This is the floor for the electronics of a mobile robot, about 10 kg in all. It lies on a frame of 35 mm aluminium tubes that will be closed above it, so every fixing must be workable from the top alone.

From the front centre of the frame (x sideways, y back), the frame's outer corners are (±35, 0), (±460, 400) and (±550, 700). Its sides then run straight back, and the rear cross tube ends at y 940. More cross tubes lie at y 420 to 455 and 660 to 695. Posts 35 mm square rise at (±157.5, 152.5), (±410, 402) and (±532.5, 717.5).

M4 fixings: (±149, 200.5), (±149, 270.5), (82, 130), (±383, 577.5), (±383, 766.5), (±110, 493), (±110, 617). Cable bundles up to 40 mm thick pass at (±290, 745) and (60, 830). A sensor's M4 screw at (0, 42), 35 mm below the floor, is driven from above, so the floor must leave it open. We build one a year.

Fixings that nobody can reach from below need captive threads. The deck therefore has thirteen 5.4 mm holes for self-clinching M4 nuts, pressed in from underneath before it is welded into the frame.

It is one flat 5052-H32 sheet, 3 mm thick, cut by laser. The cross tubes hold it up at short intervals under the boxes behind y 455. The card cage, about 4 kg on the four fixings at x ±149, stands ahead of them, where the sloping tubes are 468 mm apart. Take the sheet there as a strip as wide as the cage is deep, 167 mm, resting on those tubes alone, with 20 N on each side 85 mm from its support. It is stressed to 20 × 85 / (167 × 3² / 6) = 7 MPa and sags 20 × 85 × (3 × 468² − 4 × 85²) / (24 × 70,000 × 376) = 1.7 mm, and less in truth, as the cross tube behind helps. So it needs no folds or ribs and weighs under 6 kg.

The sloping and straight sides stand 10 mm in from the frame's outline, measured sideways. That leaves a strip of tube for the stitch weld. The posts get notches with 5 mm of room for their own welds, open toward the edge.

Three 50 mm holes take rubber grommets with a 42 mm bore, so that the cable bundles do not rub on the cut edge.

The part in FreeCAD (millimetres):

```python
"""Middle deck."""

import math

import FreeCAD as App
import Part
from FreeCAD import Vector

SIDES = (1, -1)
CLINCH = {3: (4.2, 6.3, 1.5), 4: (5.4, 7.9, 2), 6: (8.7, 11, 4)}  # self-clinching nuts: hole, body, height


def mirrored(half):
    """A whole outline from its right half."""
    return [*half, *[(-x, y) for x, y in reversed(half) if x]]


def x_on(a, b, y):
    """Where the line through a and b has that y."""
    return a[0] + (b[0] - a[0]) * (y - a[1]) / (b[1] - a[1])


TUBE = 35
HALF = TUBE / 2
NOSE, SHOULDER, HIP, TAIL = (35, 0), (460, 400), (550, 700), (550, 1000)  # outline of a storey
TAIL_Y = 905
SILL_X = 175
SILL_Y = 135
FRONT_POST = (SILL_X - HALF, SILL_Y + HALF)
SHOULDER_POST = (410, 402)
UPPER_POSTS = [FRONT_POST, SHOULDER_POST, (HIP[0] - HALF, HIP[1] + HALF), (TAIL[0] - HALF, TAIL[1] - HALF)]
DECK, DECK_INSET, WELD_ROOM = 3, 10, 5
MIDDLE_DECK_FRONT = 70
DECK_CABLE_HOLES, DECK_GROMMET = [(290, 745), (-290, 745), (60, 830)], (50, 42, DECK)  # grommet: hole, bore, sheet
CAGE_Y = 152
CAGE_L = 167
CAGE_FEET = [(149, -35), (149, 35)]
CAGE_FRONT_T = 2
CAGE_CLEAT = (58, 28, 30)
CAGE_CLEAT_X = 82
WHEEL_DRIVER, WHEEL_DRIVER_AT = (95, 175, 230), (383, 672)
HEAD_DRIVER, HEAD_DRIVER_AT = (75, 110, 40), (110, 555)
CAGE_SCREWS = [(i * x, CAGE_Y + CAGE_L / 2 + y) for i in SIDES for x, y in CAGE_FEET]
CLEAT_SCREW = (CAGE_CLEAT_X, CAGE_Y - CAGE_FRONT_T - CAGE_CLEAT[1] + 8)


def lugs(size, x=0, y=0):
    """The two fixing holes of a bought box, beyond its ends."""
    return [(x, y + i * (size[1] / 2 + 7)) for i in SIDES]


WHEEL_DRIVER_SCREWS = [p for i in SIDES for p in lugs(WHEEL_DRIVER, i * WHEEL_DRIVER_AT[0], WHEEL_DRIVER_AT[1])]
HEAD_DRIVER_SCREWS = [p for i in SIDES for p in lugs(HEAD_DRIVER, i * HEAD_DRIVER_AT[0], HEAD_DRIVER_AT[1])]
MIDDLE_DECK_NUTS = [*CAGE_SCREWS, CLEAT_SCREW, *WHEEL_DRIVER_SCREWS, *HEAD_DRIVER_SCREWS]


def drill(shape, points, d, depth):
    return shape.cut([Part.makeCylinder(d / 2, depth, Vector(x, y, 0)) for x, y in points])


def block(x, y, z):
    """A box between two values on each axis."""
    return Part.makeBox(abs(x[1] - x[0]), abs(y[1] - y[0]), abs(z[1] - z[0]), Vector(min(x), min(y), min(z)))


def notch(shape, posts):
    """Room for posts and their welds, open toward the deck's edge."""
    return shape.cut([
        block((x - math.copysign(HALF + WELD_ROOM, x), math.copysign(HIP[0], x)), (y - HALF - WELD_ROOM, y + HALF + WELD_ROOM), (0, DECK))
        for x, y in mirrored(posts)
    ])


edge = [(x_on(NOSE, SHOULDER, MIDDLE_DECK_FRONT), MIDDLE_DECK_FRONT), SHOULDER, HIP, (HIP[0], TAIL_Y + TUBE)]
outline = [Vector(x, y, 0) for x, y in mirrored([(x - DECK_INSET, y) for x, y in edge])]
part = Part.Face(Part.makePolygon([*outline, outline[0]])).extrude(Vector(0, 0, DECK))
part = notch(part, UPPER_POSTS[:3])
part = drill(part, DECK_CABLE_HOLES, DECK_GROMMET[0], DECK)
part = drill(part, MIDDLE_DECK_NUTS, CLINCH[4][0], DECK)

result = part
Part.show(result)
```
